In the jaw of a 200 A knife switch, this leaf takes current from one face of a blade 2 mm thick and 18 mm deep, which swings down into it from a pivot 60 mm to one side of the leaf's centreline and 40 mm above the base, may arrive 3.5 mm off line, and comes to rest with its lower edge 28 mm above the base. Below, the leaf is riveted to an 18 mm wide copper tab by three 3 mm rivets, 17 mm up at ±5 mm and 9.5 mm up in the middle; the tab's bend ends 3.6 mm up. A separate steel spring presses the leaf's back with 100 N at a height of 36 mm, and 30,000 of this hand are made a year.

Since a steel spring does the pressing, the leaf can be chosen for conduction: hard copper strip, 1.2 mm thick and 18 mm wide, stamped and tinned. As its own spring it would see about 680 MPa through the upper rivet holes, which copper cannot take.

It runs flat from 4 to 38 mm, so the blade at rest overlaps it by 10 mm. Above that it flares outward by 20 degrees round a 3 mm inside radius, a single straight bend.

The tip is slanted, high on the side away from the pivot. The descending blade meets that high end first, about 16 degrees before level, where the lip stands about 4 mm out and covers the 3.5 mm of error. The slant makes the leaf handed. Corners at the tip are rounded to 2 mm, and the rivet holes are 3.2 mm.

CAD program (FreeCAD, mm):

```python
"""Jaw leaf right."""

import math

import FreeCAD as App
import Part
from FreeCAD import Vector

BAR_W = 18
CORNER_R = 1  # punches leave no sharp corners
LEAF_T, LEAF_Z = 1.2, 4
FLARE_H, FLARE, FLARE_R = 38, 20, 3
TIP_LOW, TIP_HIGH, TIP_R = 1.5, 12.5, 2  # the slanted tip, along the flare
RIVETS = [(-5, 17), (5, 17), (0, 9.5)]
RIVET_HOLE = 3.2
HALF = BAR_W / 2


def upright_edges(shape):
    return [e for e in shape.Edges if abs(e.tangentAt(e.FirstParameter).z) > 0.99]


strip = Part.makeBox(BAR_W, FLARE_H - LEAF_Z, LEAF_T, Vector(-HALF, LEAF_Z, 0))
corners = [e for e in upright_edges(strip) if e.CenterOfMass.y < LEAF_Z + 0.01]
strip = strip.makeFillet(CORNER_R, corners)
for x, y in RIVETS:
    strip = strip.cut(Part.makeCylinder(RIVET_HOLE / 2, LEAF_T + 2, Vector(x, y, -1)))

outer_r = LEAF_T + FLARE_R
section = Part.makePolygon([
    Vector(-HALF, FLARE_H, 0),
    Vector(-HALF, FLARE_H, LEAF_T),
    Vector(HALF, FLARE_H, LEAF_T),
    Vector(HALF, FLARE_H, 0),
    Vector(-HALF, FLARE_H, 0),
])
bend = Part.Face(section).revolve(Vector(0, FLARE_H, outer_r), Vector(1, 0, 0), FLARE)

angle = math.radians(FLARE)
root = Vector(0, FLARE_H + outer_r * math.sin(angle), outer_r * (1 - math.cos(angle)))
jaw_tip = Part.makePolygon([
    Vector(-HALF, 0, 0),
    Vector(HALF, 0, 0),
    Vector(HALF, TIP_HIGH, 0),
    Vector(-HALF, TIP_LOW, 0),
    Vector(-HALF, 0, 0),
])
tip = Part.Face(jaw_tip).extrude(Vector(0, 0, LEAF_T))
tip = tip.makeFillet(TIP_R, [e for e in upright_edges(tip) if e.CenterOfMass.y > 0.01])
tip.Placement = App.Placement(root, App.Rotation(Vector(1, 0, 0), FLARE))

result = strip.fuse(bend).fuse(tip).removeSplitter()
Part.show(result)
```
